- Cross beam of a plasma table's gantry, on which the torch carriage rolls.
- Roller tracks: top and bottom faces 100 mm apart, front and back faces 50 mm apart. Front rollers run 40 mm above and below mid-height.
- A 12 × 12 rack lies along the top of the back face.
- The carriage travels 780 mm each side of the middle and, level with its stops, reaches 101 mm beyond its own centre. A 6 mm stop follows at each end.
- Two feet carry the underside from 890 mm outward; their bolts are centred 965 mm from the middle. Feet, stops and rack are welded to the beam.
- A 12 mm cable bundle crosses from one side to the other and needs tying at both ends.
- Loads: 30 kg of carriage and lift; 200 N forward or back at the torch tip, 292 mm below mid-height.
- Sag under 0.3 mm.
- 100 a year, in a workshop with metal dust.

Four straight tracks and a twisting load call for a closed section. Standard 50 × 100 × 3 tube in S235 gives all four faces with no machining; it is sawn, drilled and tapped, and oiled once rack, stops and feet are welded on.

- **Sag:** I is 1.06 × 10⁶ mm⁴. With 294 N at mid-span, 294 × 1930³ / 48EI = 0.2 mm. The tube and its rack weigh 14 kg, or 138 N spread along the span, which adds 5 × 138 × 1930³ / 384EI = 0.06 mm. That makes 0.26 mm, under the 0.3 allowed.
- **Twist:** 200 N × 292 mm is 58 N m. Shared by both halves of the tube, it turns the middle 0.0004 rad, or 0.12 mm at the tip. An open channel of the same wall would twist several hundred times as much.
- **Length:** each half needs 780 of travel, 101 of carriage, 6 of stop, 3 of gap and 45 on the foot. That makes 935, so the tube is 1870 long.

The cables run inside the tube, out of the rollers' way. An M4 thread in its floor, 10 mm from each end, takes a cable tie's mount.

CAD program (CadQuery, mm):

```python
"""Beam."""

import cadquery as cq

SIDES = (-1, 1)
TUBE_W, TUBE_H, TUBE_WALL, TUBE_R = 50, 100, 3, 6
BEAM_L = 1870
BEAM_TIE_X = BEAM_L / 2 - 10


def guide_tube(length):
    bore = (
        cq.Workplane("XY", origin=(0, TUBE_W / 2, 0))
        .box(length, TUBE_W - 2 * TUBE_WALL, TUBE_H - 2 * TUBE_WALL)
        .edges("|X")
        .fillet(TUBE_R - TUBE_WALL)
    )
    return (
        cq.Workplane("XY", origin=(0, TUBE_W / 2, 0))
        .box(length, TUBE_W, TUBE_H)
        .edges("|X")
        .fillet(TUBE_R)
        .cut(bore)
    )


tie_holes = (
    cq.Workplane("XY", origin=(0, TUBE_W / 2, -TUBE_H / 2))
    .pushPoints([(s * BEAM_TIE_X, 0) for s in SIDES])
    .circle(4 / 2)
    .extrude(TUBE_WALL)
)
beam = guide_tube(BEAM_L).cut(tie_holes)

result = beam
```
